Here is the middle reduction in a toy car's wheel drive. Use y outward from the car's middle, along this gear's own axis, in mm.

It spins on a fixed 2 mm steel pin between end walls at y 0.85 and 21.3. It is driven 3.2:1 by a 10-tooth nylon pinion at y 1.2 to 4.6, centre distance 10.55. It drives a 36-tooth nylon gear at y 16.2 to 20.6, 4:1, centre distance 11.3. All teeth are module 0.5, 20°, with pinions shifted +0.3 and wheels −0.3.

Two things are in the way: a wheel of 7.4 radius on the driving pinion's axis, from y 4.6 to 7.3, and a motor beyond y 9.9 whose can comes within 7.2 of this axis.

A stalled motor puts 8.9 N on the output teeth. Greased, closed in, about 1,160 rpm. 400,000 a year.

The ratios give 32 and 9 teeth. The 32-tooth wheel has a radius of 8.4 mm and would touch the motor, so it sits inboard, at y 1.4 to 4.0. The 9-tooth pinion is at the far end, at y 15.4 to 21, and overlaps its partner on both sides. A sleeve joins them in one moulding. At 5.95 mm thick it passes the neighbouring 7.4 mm wheel by 0.18 mm.

Acetal runs well against the nylon on both meshes and on the steel pin. The 8.9 N on a 4.4 mm face, taken at the tip of one narrow-rooted pinion tooth, gives about 8.9 / (4.4 × 0.5 × 0.2) = 20 MPa, which it carries, as it yields at about 60.

A bore nearly 20 mm long needs draft, so two core pins meet inside it. It is 2.1 mm at that waist and opens to 2.3 at the ends. A ring-shaped recess thins the wheel's web, and a small boss takes the end thrust.

The model, in build123d:

```python
"""Second gear. Its axis is z here: z is the brief's y, outward from the car's middle."""

import math
from build123d import *

DRAFT = 1.0
Z = Vector(0, 0, 1)
BOTH = (1, -1)
MODULE = 0.5
PRESSURE = 20
SHIFT = 0.3
BACKLASH = 0.03
GEAR_BORE = 2.1
PINION_TOOTH, WHEEL_TOOTH = (0.9, 1.35), (1.1, 1.25)  # head and foot in modules: long teeth stay in contact as the pins take up their play
STAGES = [(8, 28), (10, 32), (9, 36)]
GEAR_IN = 1.2
GEAR_STEP = 4.6
FINAL_IN = 16.2
FINAL_ROOM = 0.8
SECOND_WAIST = 10.8
SECOND_END = 21
CUT = Mode.SUBTRACT


def polar(radius, degrees):
    return radius * math.cos(math.radians(degrees)), radius * math.sin(math.radians(degrees))


def lean(height, draft=DRAFT):
    return abs(height) * math.tan(math.radians(draft))


def outline(points, inset=0.0):
    """A face on XY through corners (x, y) or (x, y, radius), drawn in by inset."""
    if sum(a[0] * b[1] - a[1] * b[0] for a, b in zip(points, [*points[1:], points[0]])) < 0:
        points = points[::-1]
    corners = []
    for before, here, after in zip([points[-1], *points], points, [*points[1:], points[0]]):
        into, onward = (Vector(*here[:2]) - Vector(*before[:2])).normalized(), (Vector(*after[:2]) - Vector(*here[:2])).normalized()
        place = Vector(*here[:2]) + Z.cross(into + onward) * (inset / (1 + into.dot(onward)))
        radius = max(here[2] - math.copysign(1, into.cross(onward).Z) * inset, 0.3) if len(here) > 2 else 0
        corners.append((place, into, onward, radius))
    runs = []
    for place, into, onward, radius in corners:
        reach = radius * math.tan(math.radians(into.get_angle(onward)) / 2)
        runs.append((place - into * reach, place + onward * reach, into))
    edges = []
    for (start, end, into), (following, _, _) in zip(runs, [*runs[1:], runs[0]]):
        if (end - start).length > 1e-6:
            edges.append(Edge.make_tangent_arc(start, into, end))
        edges.append(Edge.make_line(end, following))
    return Face(Wire(edges))


def frame(at, axis):
    return Plane(Vector(at), z_dir=Vector(axis)).location


def turned(points, at=(0, 0, 0), axis=Z):
    """An outline (radius, height), revolved about an axis."""
    return Solid.revolve(Plane.XZ * outline(points), 360, Axis.Z).moved(frame(at, axis))


def peg(at, axis, d, length, draft=0.7):
    """A boss, or the core pin of a hole: d across at its root."""
    return turned([(0, 0), (d / 2, 0), (d / 2 - lean(length, draft), length), (0, length)], at, axis)


def gear_teeth(teeth, shift, z0, z1):
    """Involute teeth, one of them on +X."""
    pitch, angle, (head, foot) = MODULE * teeth / 2, math.radians(PRESSURE), PINION_TOOTH if shift > 0 else WHEEL_TOOTH
    base, root, tip = pitch * math.cos(angle), pitch - MODULE * (foot - shift), pitch + MODULE * (head + shift)

    def half(radius):
        roll = math.acos(min(base / radius, 1))
        return math.degrees((math.pi / 2 + 2 * shift * math.tan(angle) - BACKLASH / MODULE) / teeth + math.tan(angle) - angle - math.tan(roll) + roll)

    low, step = max(base, root), 360 / teeth
    flank = (low, 0.55 * low + 0.45 * tip, tip)
    edges = []
    for k in range(teeth):
        rise, fall = ([polar(r, k * step + side * half(r)) for r in flank] for side in (-1, 1))
        toe, heel, following = (polar(root, k * step + a) for a in (-half(low), half(low), step - half(low)))
        edges += [Edge.make_three_point_arc(*rise), Edge.make_line(rise[2], fall[2]), Edge.make_three_point_arc(*fall[::-1]), Edge.make_line(heel, following)]
        if low > root:
            edges += [Edge.make_line(toe, rise[0]), Edge.make_line(fall[0], heel)]
    return Solid.extrude(Face(Wire(edges)).moved(Pos(Z=z0)), Z * (z1 - z0))


top = GEAR_STEP - 0.6
with BuildPart() as gear:
    add(gear_teeth(STAGES[1][1], -SHIFT, GEAR_IN + 0.2, top))
    add(peg((0, 0, GEAR_IN), Z, 4.6, 0.2, 0))
    add(peg((0, 0, top), Z, 5.95, FINAL_IN - FINAL_ROOM - top, 0.55))  # sleeve past the motor
    add(gear_teeth(STAGES[2][0], SHIFT, FINAL_IN - FINAL_ROOM, SECOND_END))
    add(turned([(3, GEAR_IN), (3.1, GEAR_IN + 1.5), (5.8, GEAR_IN + 1.5), (5.9, GEAR_IN)]), mode=CUT)
    add([peg((0, 0, SECOND_WAIST), Z * way, GEAR_BORE, SECOND_WAIST, -0.55) for way in BOTH], mode=CUT)  # cored from both ends

result = gear.part
```
